Closing the underside of a small servo, this cover meets a case 40.8 x 20 mm outside and 38.4 x 17.6 inside, 5 mm above its own underside, which must stay flat. Measured in mm from the middle of that underside, x toward the motor, a circuit board 15.2 wide, its two corners at the motor's end notched 2.6 square to clear the screw posts, lies from x -15 to 17.9 with its lower face at 2.5 and solder tails down to 1.7; a 17 motor stands on it at x 10.3, and a foam pad, 12 x 8, presses up beneath with about 5 N; a soft grommet, its neck 5.4 wide, 3.8 high and 1.5 long between flanges 6.9 wide, leaves through the end at x -20.4 and must be squeezed by 0.4. Four 2 mm screws with heads 3.5 x 0.8 enter from below on 35.8 x 15; the yearly need is 200,000, for dusty rooms up to 60 °C.

A shallow ABS tray does it, moulded with a 1.2 mm floor, which leaves 0.5 mm under the solder tails. The side walls are 1.35 mm, and 2.1 where the lips run down them to the floor; the outside may sink a little there.

The screw heads have to vanish, so each sits in a 3.7 mm recess 0.85 deep. That leaves little plastic between the recess's edge and the root of the post above it, so the post has a wider foot, which reaches 1.8 mm above the underside.

Lips 0.8 mm high enter the case with 0.09 mm of play a side. They locate the cover and, along some 43 mm of the 120 mm seam, make dust turn a corner. They stop short beside the motor, the grommet and the screw posts, where only the flat joint, drawn tight by the screws, keeps dust out.

The grommet's notch is 3.4 mm deep, so drawing up the screws squeezes the 3.8 mm neck by the 0.4 asked. The notch is open at the top, so the mould needs no slide. Short ledges at the board's edges stand 0.15 mm below it and catch it if it is pushed down.

The model, in FreeCAD:

```python
"""Bottom cover."""

from math import radians, sqrt, tan
import FreeCAD as App
import Part
from FreeCAD import Vector

CASE_L, CASE_W, CASE_R = 40.8, 20, 1.0
LOWER_SEAM = 5
DRAFT = 0.5
TRAY_DRAFT = 1.5
EDGE_R = 0.3
WALL = 1.2
LIP_T = 0.9
LIP_H = 0.8
LIP_PLAY = 0.06
SIDE_LIP_L, END_LIP_L = 29.4, 9
TRAY_WALL = 1.35
CORNER_R = 0.8
ROOT_R = 0.4
OUTPUT_X = -10.4
END_X = 10.3
SCREW_X, SCREW_Y = 35.8, 15
SCREW_HOLE = 2.2
POST_D = 4.1
HEAD_HOLE, HEAD_SEAT, HEAD_BOSS_D, HEAD_BOSS_H = 3.7, 0.85, 5.6, 1.8
BOARD_Z = 2.5
MOTOR_D = 17
LEDGE_Y = 6.4
LEDGE_GAP = 0.15
FLANGE_W = 6.9
FLANGE_H = 3.8
NECK_W = 5.4
NECK_PINCH = 0.4
TAPER = tan(radians(DRAFT))
INSIDE_L, INSIDE_W = CASE_L - 2 * WALL, CASE_W - 2 * WALL
NOTCH_H = FLANGE_H - NECK_PINCH


def cone(d, start, end, draft, x=0, y=0):
    """A round boss or core pin, d across at height start, that narrows toward height end."""
    height = abs(end - start)
    return Part.makeCone(d / 2, d / 2 - height * tan(radians(draft)), height, Vector(x, y, start), Vector(0, 0, end - start))


def rectangle(x1, y1, x2, y2, r=0):
    """The corners (x, y, radius) of a rectangle, counterclockwise."""
    x1, x2 = sorted((x1, x2))
    y1, y2 = sorted((y1, y2))
    return [(x1, y1, r), (x2, y1, r), (x2, y2, r), (x1, y2, r)]


def outline(plan, z, inset=0):
    """A wire at height z through the square corners of a counterclockwise plan, moved inward by inset."""
    points = [Vector(x, y, z) for x, y, r in plan]
    bends = []
    for i, (x, y, r) in enumerate(plan):
        before = (points[i] - points[i - 1]).normalize()
        after = (points[(i + 1) % len(points)] - points[i]).normalize()
        turn = before.cross(after).z  # 1 at an outer corner, -1 at an inner one
        inward = after - before
        corner = points[i] + inward * (inset * turn)
        if r:
            r -= inset * turn
        middle = corner + inward * (r * (1 - 1 / sqrt(2)))
        bends.append((corner - before * r, middle, corner + after * r, r))

    edges = []
    for i, (start, middle, end, r) in enumerate(bends):
        if r:
            edges.append(Part.Arc(start, middle, end).toShape())
        edges.append(Part.LineSegment(end, bends[(i + 1) % len(bends)][0]).toShape())
    return Part.Wire(edges)


def drafted(plan, start, end, draft):
    """A plan, raised or sunk from height start, that narrows toward height end."""
    inset = abs(end - start) * tan(radians(draft))
    return Part.makeLoft([outline(plan, start), outline(plan, end, inset)], True, True)


def room(length, width, mouth, floor, draft):
    """The hollow of a case part: a screw post in each corner, and blends at the posts and round the floor."""
    x, y = length / 2, width / 2
    post_x, post_y = (SCREW_X - POST_D) / 2, (SCREW_Y - POST_D) / 2
    half = [
        (x, post_y, CORNER_R),
        (post_x, post_y, POST_D / 2),
        (post_x, y, CORNER_R),
        (-post_x, y, CORNER_R),
        (-post_x, post_y, POST_D / 2),
        (-x, post_y, CORNER_R),
    ]
    plan = half + [(-px, -py, r) for px, py, r in half]
    hollow = drafted(plan, mouth, floor, draft)
    return hollow.makeFillet(ROOT_R, edges_at(hollow, floor))


def edges_at(shape, z):
    return [edge for edge in shape.Edges if all(abs(vertex.Z - z) < 1e-4 for vertex in edge.Vertexes)]


tray = drafted(rectangle(-CASE_L / 2, -CASE_W / 2, CASE_L / 2, CASE_W / 2, CASE_R), LOWER_SEAM, 0, TRAY_DRAFT)
tray = tray.makeFillet(EDGE_R, edges_at(tray, 0))
tray = tray.cut(room(CASE_L - 2 * TRAY_WALL, CASE_W - 2 * TRAY_WALL, LOWER_SEAM, WALL, TRAY_DRAFT))

# Lips that enter the middle case, clear of the motor and the strain relief
lip_x, lip_y = INSIDE_L / 2 - LIP_PLAY, INSIDE_W / 2 - LIP_PLAY
lips = []
for sy in (-1, 1):
    lips.append(rectangle(-SIDE_LIP_L / 2, sy * (lip_y - LIP_T), END_X - MOTOR_D * 0.6 / 2, sy * lip_y))
    for sx in (-1, 1):
        lips.append(rectangle(sx * (lip_x - LIP_T), sy * (FLANGE_W + 0.3) / 2, sx * lip_x, sy * END_LIP_L / 2))
tray = tray.fuse([drafted(lip, WALL, LOWER_SEAM + LIP_H, DRAFT) for lip in lips]).removeSplitter()

# Ledges just below the board's edges, which catch it if it is pushed down
ledges = [
    rectangle(x - WALL / 2, sy * LEDGE_Y, x + WALL / 2, sy * (CASE_W - WALL) / 2)
    for x in (OUTPUT_X, END_X)
    for sy in (-1, 1)
]
tray = tray.fuse([drafted(ledge, WALL, BOARD_Z - LEDGE_GAP, DRAFT) for ledge in ledges]).removeSplitter()

# Notch whose sill pinches the strain relief on the lead as the screws are drawn up
sill = NECK_W / 2
top = sill + NOTCH_H * TAPER
notch = Part.Face(Part.makePolygon([
    Vector(-CASE_L / 2, -sill, LOWER_SEAM - NOTCH_H),
    Vector(-CASE_L / 2, sill, LOWER_SEAM - NOTCH_H),
    Vector(-CASE_L / 2, top, LOWER_SEAM),
    Vector(-CASE_L / 2, -top, LOWER_SEAM),
    Vector(-CASE_L / 2, -sill, LOWER_SEAM - NOTCH_H),
]))
tray = tray.cut(notch.extrude(Vector(2 * WALL, 0, 0)))

# Screw holes, with the heads sunk in a wider foot of each post
screws = [(sx * SCREW_X / 2, sy * SCREW_Y / 2) for sx in (-1, 1) for sy in (-1, 1)]
inside = Part.makeBox(CASE_L - WALL, CASE_W - WALL, LOWER_SEAM, Vector(-(CASE_L - WALL) / 2, -(CASE_W - WALL) / 2, 0))
feet = [cone(HEAD_BOSS_D, WALL, HEAD_BOSS_H, TRAY_DRAFT, x, y).common(inside) for x, y in screws]
tray = tray.fuse(feet).removeSplitter()
tray = tray.cut([cone(SCREW_HOLE + 0.1, LOWER_SEAM, HEAD_SEAT, DRAFT, x, y) for x, y in screws])
tray = tray.cut([cone(HEAD_HOLE, 0, HEAD_SEAT, DRAFT, x, y) for x, y in screws])

result = tray.removeSplitter()
Part.show(result)
```
